Along each side of a spraying drone runs a 20 mm tube that guards the tank and serves as a carrying grip. Four brackets hold the two tubes' ends, 8,000 a year in all. Each sits between two frame plates whose inner faces are 52 mm apart and end at x = 250 mm, measured from the machine's centre; 2.9 mm tapping screws enter from both plates at x = 200 and 238, y = 92. The tube lies at x = 282, midway between the plates, and ends at y = 97.8. The tank's side at y = 67 and an arm beyond y = 110 limit the room. Two people lifting the filled machine, 31.6 kg, put 78 N on each bracket. It meets mud, spray and washing.

The 78 N acts 44 mm outboard of the outer screws, a moment of 3.4 N·m. The bracket fills the 52 mm between the plates, so lifting presses it against them and the screws mostly keep it in place.

Glass-filled nylon, injection-moulded, is stiff enough and needs no finish against spray. The part is an 18 mm deep tray: a 3 mm web on one face, with ribs of about 2 mm standing on it. That keeps the walls even, and the profile tapers toward the tube, where the moment falls.

The tube enters a blind socket, 15 mm deep and 20.4 mm wide, whose play takes the glue. The web closes its end, so the tube can't slide out once both brackets are screwed down. Pilot holes of 2.3 mm run 13 mm deep from both seats. The shape is symmetrical about mid-height, so the same bracket turned over fits the tube's other end.

CAD program (build123d, mm):

```python
"""Rail bracket. Its ribs face the tank and end at y = 0, which is 83 mm from the machine's centre; x is measured from that centre, and z from midway between the plates."""

import math
from build123d import *

DRAFT = 1
LEAST_DRAFT = 0.55
FRAME_HALF = 26
RAIL_X = 282
RAIL_D = 20
BRACKET_T = 18
BRACKET_SCREWS_X = (200, 238)
BOTH = (1, -1)
CUT = Mode.SUBTRACT


def facing(y):
    """The plane at y, drawn in x and z; it faces -Y."""
    return Plane.XZ.offset(-y)


def outline(plane, points, radius=0):
    """A polygon with round corners; a point's third number is its own radius."""
    with BuildSketch(plane) as sketch:
        Polygon(*[p[:2] for p in points], align=None)
        radii = [p[2] if len(p) > 2 else radius for p in points]
        for r in sorted(set(radii) - {0}):
            spots = [p[:2] for p, own in zip(points, radii) if own == r]
            fillet([v for v in sketch.vertices() if any(math.dist((v.X, v.Y), spot) < 1e-4 for spot in spots)], r)
    return sketch.sketch


def oblong(plane, u0, u1, v0, v1, radius=0):
    return outline(plane, [(u0, v0), (u1, v0), (u1, v1), (u0, v1)], radius)


def panel(plane, width, height, radius=0, at=(0, 0)):
    return oblong(plane, at[0] - width / 2, at[0] + width / 2, at[1] - height / 2, at[1] + height / 2, radius)


def discs(plane, diameter, spots=((0, 0),)):
    with BuildSketch(plane) as sketch:
        with Locations(*spots):
            Circle(diameter / 2)
    return sketch.sketch


def drafted(sketch, amount, angle=DRAFT, mode=Mode.ADD):
    """Extrudes a sketch with draft; it narrows away from its plane."""
    solids = []
    for face in sketch.faces():
        pull = face.normal_at() * math.copysign(1, amount)
        prism = Solid.extrude(face, pull * abs(amount))
        walls = [wall for wall in prism.faces() if abs(wall.normal_at().dot(pull)) < 0.5]
        solids.append(prism.draft(walls, Plane(face.center(), z_dir=pull), angle))
    add(solids, mode=mode)


def turned(profile, plane=Plane.XY, mode=Mode.ADD):
    """Revolves a profile of (radius, height) about the plane's normal."""
    half = Plane(plane.origin, x_dir=plane.x_dir, z_dir=-plane.y_dir)
    revolve(outline(half, profile), Axis(plane.origin, plane.z_dir), mode=mode)


def drilled(at, along, d, depth, **more):
    return {"at": tuple(at), "along": tuple(along), "d": d, "depth": depth, **more}


def hole_room(hole):
    r, depth = hole.get("ream", hole["d"]) / 2, hole["depth"]
    mouth = [(r, -0.5)]
    if "tap" in hole:
        mouth = [(r, hole["tap_depth"]), (hole["tap"] / 2, hole["tap_depth"]), (hole["tap"] / 2, -0.5)]
    if "countersink" in hole:
        mouth = [(r, hole["countersink"] / 2 - r), (hole["countersink"] / 2 + 0.5, -0.5)]
    with BuildPart() as room:
        turned([(0, -0.5), (0, depth), (r, depth - 0.6 * r), *mouth], Plane(hole["at"], z_dir=hole["along"]))
    return room.part


def with_holes(blank, holes):
    """The blank after drilling, tapping and reaming."""
    with BuildPart() as piece:
        add(blank)
        add([hole_room(hole) for hole in holes], mode=CUT)
    return piece.part


BRACKET_HOLES = [drilled((x, BRACKET_T / 2, s * FRAME_HALF), (0, 0, -s), 2.3, 13) for x in BRACKET_SCREWS_X for s in BOTH]

web, knee, rim = 3, 250, FRAME_HALF - 3
with BuildPart() as bracket:
    drafted(outline(facing(BRACKET_T), [(196.5, -FRAME_HALF - 1, 2), (knee, -FRAME_HALF - 1, 8), (RAIL_X + 13.5, -9, 12), (RAIL_X + 13.5, 9, 12),
                                        (knee, FRAME_HALF + 1, 8), (196.5, FRAME_HALF + 1, 2)]), BRACKET_T)
    extrude(panel(Plane.XY, 700, 60), FRAME_HALF, both=True, mode=Mode.INTERSECT)
    cells = [oblong(facing(0), x0, x1, z0, z1, 1.5) for x0, x1 in ((203, 218), (220, 235), (241, 252)) for z0, z1 in ((-rim, -9), (-7, 7), (9, rim))]
    cells += [oblong(facing(0), x0, x1, -11, 11, 1) for x0, x1 in ((198.5, 201.5), (236.5, 239.5))]
    cells += [outline(facing(0), [(254, s), (269.5, s), (271, s * 7), (275.5, s * 13.8, 0.7), (254, s * 22)], 1.5) for s in BOTH]
    drafted(Sketch(cells), web - BRACKET_T, mode=CUT)
    for y, depth in ((0, -4.5), (BRACKET_T, 4.5)):  # the screw bosses are cored from both faces
        drafted(Sketch([panel(facing(y), 3, 10, 1, (x, s * 18.5)) for x in BRACKET_SCREWS_X for s in BOTH]), depth, 2, CUT)
    drafted(discs(facing(0), RAIL_D + 0.4, [(RAIL_X, 0)]), web - BRACKET_T, LEAST_DRAFT, CUT)

result = with_holes(bracket.part, BRACKET_HOLES)
```
